The long beams of a glass lifter plug into its frame and come out for transport. You're designing the male half of that joint. Datum is the mouth of the socket, which has a 50 × 30 mm bore, 30 high, clear for 150 mm.

A 12 mm pin crosses the socket level, 65 mm in, and a 12 mm bolt crosses it upright, 97 mm in; both must pass through you. Outside, an 8 mm root plate with a 50.2 × 30.2 mm opening lies against the mouth and is welded to you and to the beam. In the worst failure a cup 440 mm beyond the mouth pulls down with 2.95 kN. The crew fits and removes the beam by hand, with grit about. That's 600 a year.

The failure load gives 2.95 × 0.44 = 1.3 kN m at the mouth. A 50 × 30 × 5 seamless tube in S355 has about 5.2 cm³ there once skimmed, so it sees 250 MPa, 1.4 below yield.

Tube as drawn wouldn't slide reliably in a 50 × 30 bore, so all four faces are milled to 49.7 × 29.7. The 0.3 mm of play over 135 mm of engagement lets the outer cup move about 1.1 mm each way. A 1 mm chamfer round the nose helps it in.

The spigot is 138 mm long. It stops 3 mm into the 8 mm root plate, and the remaining 5 mm step takes a fillet weld round the whole end face. A weld on the socket's side would stop the plate seating.

Both cross holes are 12.8 mm for 12 mm pins, because the weld moves the spigot slightly and the pins must still pass.

The part in FreeCAD (millimetres):

```python
"""Spigot. Its four faces are skimmed to slide in the socket.

Its origin lies on the level pin, 65 mm inside the socket's mouth; X points out of the socket and Z up."""

import FreeCAD as App
import Part
from FreeCAD import Vector

TUBE_W, TUBE_H = 60, 40
SOCKET_WALL, SOCKET_R = 5, 6  # sockets and spigots are seamless tube
SOCKET_END = 425
INNER_CUP = 360
SOCKET_BOLT = 328
SPIGOT_W, SPIGOT_H, SPIGOT_START, SPIGOT_HOLE = 50, 30, 290, 12.8
SPIGOT_PLAY, SPIGOT_LEAD = 0.3, 1  # spigot and socket bore are left bare and greased; the outer cup has 1.1 of play each way
ROOT_T = 8  # the root plate carries 1,290 N m in the worst failure
ROOT_FILLET = 5  # the spigot ends this far inside the root plate, and a fillet all round its end face fills the step
SPIGOT_END = SOCKET_END + ROOT_T - ROOT_FILLET


def block(width, height, x0, x1, r=0):
    """Bar along X, centred on the axis, with its long edges rounded to r."""
    bar = Part.makeBox(x1 - x0, width, height, Vector(x0, -width / 2, -height / 2))
    if r:
        middle = (x0 + x1) / 2
        bar = bar.makeFillet(r, [e for e in bar.Edges if abs(e.CenterOfMass.x - middle) < 0.001])
    return bar


def box_tube(w, h, wall, x0, x1, r):
    """Hollow section along X."""
    return block(w, h, x0, x1, r).cut(block(w - 2 * wall, h - 2 * wall, x0, x1, r - wall))


nose, tail = SPIGOT_START - INNER_CUP, SPIGOT_END - INNER_CUP
skimmed = block(SPIGOT_W - SPIGOT_PLAY, SPIGOT_H - SPIGOT_PLAY, nose, tail)
skimmed = skimmed.makeChamfer(SPIGOT_LEAD, [e for e in skimmed.Edges if abs(e.CenterOfMass.x - nose) < 0.001])

spigot = box_tube(SPIGOT_W, SPIGOT_H, SOCKET_WALL, nose, tail, SOCKET_R)
spigot = spigot.common(skimmed)
spigot = spigot.cut(Part.makeCylinder(SPIGOT_HOLE / 2, 2 * TUBE_W, Vector(0, -TUBE_W, 0), Vector(0, 1, 0)))
spigot = spigot.cut(Part.makeCylinder(SPIGOT_HOLE / 2, 2 * TUBE_H, Vector(SOCKET_BOLT - INNER_CUP, 0, -TUBE_H)))

result = spigot
Part.show(result)
```
